480 a year of a small closure for the ends of light bars. Each bar is a polycarbonate channel over an aluminium strip. Measure depth from the wall behind the bar.

The channel is 20 mm high and 15 deep, with walls 2 mm thick, so it is 16 mm high inside, and open toward the wall. The strip inside lies at depth 0 to 6 and ends 1 mm short of the channel's cut end. With the lamps lit, the channel's end moves about 0.33 mm along the strip. The closure has to follow the channel and must not bind on the strip. The LED tape on the strip ends well back and isn't in the way. It should keep dust out, look finished, and find its own place when the bar is glued up. Indoors, up to 40 °C; no load.

The closure is glued to the channel alone, so it moves with it. Its plate has the channel's own outline, 20 × 15 mm, and is 2 mm thick.

A tongue 5 mm long locates it for gluing. It is 15.6 mm high, 0.2 mm short of each wall. In depth it runs from 6.2 to 12.8 mm, so it slides over the strip with 0.2 mm to spare and stays as far from the lit face. The strip ends 1 mm from the plate, three times the expected movement. A 0.5 mm chamfer at the tongue's tip helps it in.

PA12 printed in powder holds these gaps well enough. Many caps fit in one build, and 480 a year of so small a piece don't call for an injection mould.

CAD program (CadQuery, mm):

```python
"""Light cap."""

import cadquery as cq

LEAD_IN = 0.5
LIGHT_H = 20
LIGHT_OUT = 15
LIGHT_WALL = 2
LIGHT_CAP = 2
CARRIER_T = 6

LIGHT_INSIDE = LIGHT_H - 2 * LIGHT_WALL

plug = (
    cq.Workplane("XY", origin=(-5, 0, CARRIER_T + 0.2))
    .box(
        5,
        LIGHT_INSIDE - 2 * 0.2,
        LIGHT_OUT - LIGHT_WALL - CARRIER_T - 2 * 0.2,
        centered=(False, True, False),
    )
    .faces("<X")
    .edges()
    .chamfer(LEAD_IN)
)

cap = (
    cq.Workplane("XY")
    .box(LIGHT_CAP, LIGHT_H, LIGHT_OUT, centered=(False, True, False))
    .union(plug)
)

result = cap
```
